- Where power and signal leads leave a carbon arm tube for the speed controller, this piece keeps them off the cut edge. Carbon is sharp there and conducts.
- Datum: the tube's axis. The tube is 40 mm outside and 37 mm inside. The slot in its wall is 24 mm long and 13 mm wide, with round ends.
- A plastic cradle sits on the tube with the same slot through it. Its top face is 24 mm above the axis, with a recess round the slot 26.4 x 15.4 mm and 1 mm deep.
- The controller's housing closes on that top face, so nothing may stand above it.
- The potted controller in that housing reaches down into a well of the cradle, to 21.8 mm above the axis. Its near end lies 13 mm along the tube from the slot's middle.
- Leads: two of 4.4 mm and one of 3 mm, at up to 58.8 V. They turn out of the tube here and shake in flight.
- 400 a year.

The bush has to cover the whole cut edge, insulate it, and stay flush on top.

Its body is a round-ended sleeve of 23.6 x 12.6 mm, 0.2 mm clear of the slot all round. With 1 mm walls the way through is 21.6 x 10.6 mm, wide enough for the three leads. Both rims of that way are rounded by 0.5 mm, as the leads could chafe on square ones where they turn and shake.

The slot cuts a round tube, so its inner edge lies lower at the sides: √(18.5² - 6.5²) = 17.3 mm above the axis. The sleeve reaches down to 16.5 mm, which covers the edge everywhere.

A flange of 25 x 15 mm and 1 mm thick drops into the cradle's recess and ends level with its top. It stops the bush from falling into the tube, and is bonded there. Both its ends are cut flat. Fully round it would be 26 mm long and touch the potted controller, 13 mm from the slot's middle; at 25 mm it leaves 0.5 mm, and still 0.3 mm if the bush sits hard over in the slot.

PA12 is tough and does not conduct. Powder printing makes the thin sleeve and its flange in one piece without a mould.

CAD program (CadQuery, mm):

```python
"""Arm lead bush. z = 0 is the tube's axis, and z points to the controller; x runs along the tube from the motor's axis, 152 mm from the slot's middle."""

import cadquery as cq

TUBE_BORE = 37
CABLE_SLOT_X = -152
CABLE_SLOT = (24, 13)
LINER_WALL = 1
ESC_SEAM = 24
FLANGE_L = 25  # over its flat ends, which stay clear of the potted controller
RIM_R = 0.5


def cable_slot(z, grow=0):
    """Where the leads leave the tube for the speed controller"""
    return cq.Workplane("XY", origin=(CABLE_SLOT_X, 0, z)).slot2D(
        *(size + 2 * grow for size in CABLE_SLOT)
    )


# keeps the leads off the cut edge of the carbon, which conducts
bush = (
    cable_slot(TUBE_BORE / 2 - 2, -0.2)
    .extrude(ESC_SEAM - TUBE_BORE / 2 + 2)
    .union(cable_slot(ESC_SEAM, LINER_WALL).extrude(-LINER_WALL))
    .intersect(
        cq.Workplane("XY", origin=(CABLE_SLOT_X, 0, 0)).box(FLANGE_L, TUBE_BORE, 2 * TUBE_BORE)
    )
    .cut(cable_slot(0, -0.2 - LINER_WALL).extrude(ESC_SEAM))
)
for end in (">Z", "<Z"):  # the leads turn over both rims
    rim = bush.faces(end).val().innerWires()[0]
    bush = bush.newObject(rim.Edges()).fillet(RIM_R)

result = bush
```
